- Holds the rubber buffer that catches a telescope's altitude axis if it runs past its range.
- Heights are from the disc it stands on, which has an M12 thread 13 mm deep. An M12 x 25 stud goes 10 mm into it and 15 mm into the post.
- The buffer is a ring of 19.5 mm bore, 54 mm outside and 25 mm high. It must sit from 63 to 88.
- A 22 mm steel sleeve on the rotor strikes it sideways with up to 2 kN. The sleeve spans heights 65 to 91, and its screw's 16 mm head hangs below it, from 55 to 65.
- At full squeeze, sleeve and post centres are 25 mm apart.
- The rotor's disc passes at 91.
- It must be tightened without flats for a spanner. 120 a year.

The sleeve presses the buffer from 65 to 88, so a sideways 2 kN acts 76.5 mm up and puts 153 N m on the foot. I make the foot 44 mm across. To keep all of it seated would take 4 × 153 / 0.022 = 28 kN of clamping, more than a tommy bar gives by hand. With less, one edge lifts a little at the hardest hit and the post leans on its rim. That pulls the stud with 153 / 0.022 = 7.0 kN, well within an M12, and threadlocker keeps it from working loose.

The post can't stay that thick. At full squeeze a 22 mm radius would hit the sleeve's screw head, so it tapers between 40 and 52 mm up to a neck of 26 mm. That passes the head with 4 mm to spare. At 63 mm it steps down to 20 mm, which forms the buffer's seat and stretches its bore for grip. There the stress is 2,000 × 13.5 / 785 = 34 MPa, easy for 6061.

Everything is round, so it is turned from bar, half from each end. An 8.5 mm cross hole takes a tommy bar.

The part in OpenSCAD (millimetres):

```openscad
/* Stop post. */

$fn = 96;

PITCH = 1.75;      // M12
TAP_DRILL = 10.2;  // M12
LEAD_IN = 0.5;
BUFFER = [20, 54, 25];
STOP_POST = [44, 88];
BUFFER_SEAT = 63;

d = STOP_POST[0];
height = STOP_POST[1];
neck = BUFFER[0] / 2;

// Drills down from the origin, starting clear above it.
module hole(d, depth, clear = 0.5) {
    translate([0, 0, -depth])
        cylinder(d = d, h = depth + clear);
}

// Blind thread for a screw that goes in by reach.
module tapped(m, reach) {
    depth = ceil(reach + 1.6 * PITCH);
    hole(m, depth);
    hole(TAP_DRILL, depth + 2 * PITCH);
}

difference() {
    rotate_extrude()
        polygon([
            [0, 0],
            [d / 2 - LEAD_IN, 0],
            [d / 2, LEAD_IN],
            [d / 2, 40],
            [neck + 3, 52],
            [neck + 3, BUFFER_SEAT],
            [neck, BUFFER_SEAT],
            [neck, height - 1],
            [neck - 1, height],
            [0, height]
        ]);

    rotate([180, 0, 0])
        tapped(12, 15);

    // for a tommy bar
    translate([d / 2, 0, 31])
        rotate([0, 90, 0])
            hole(8.5, d + 1);
}
```
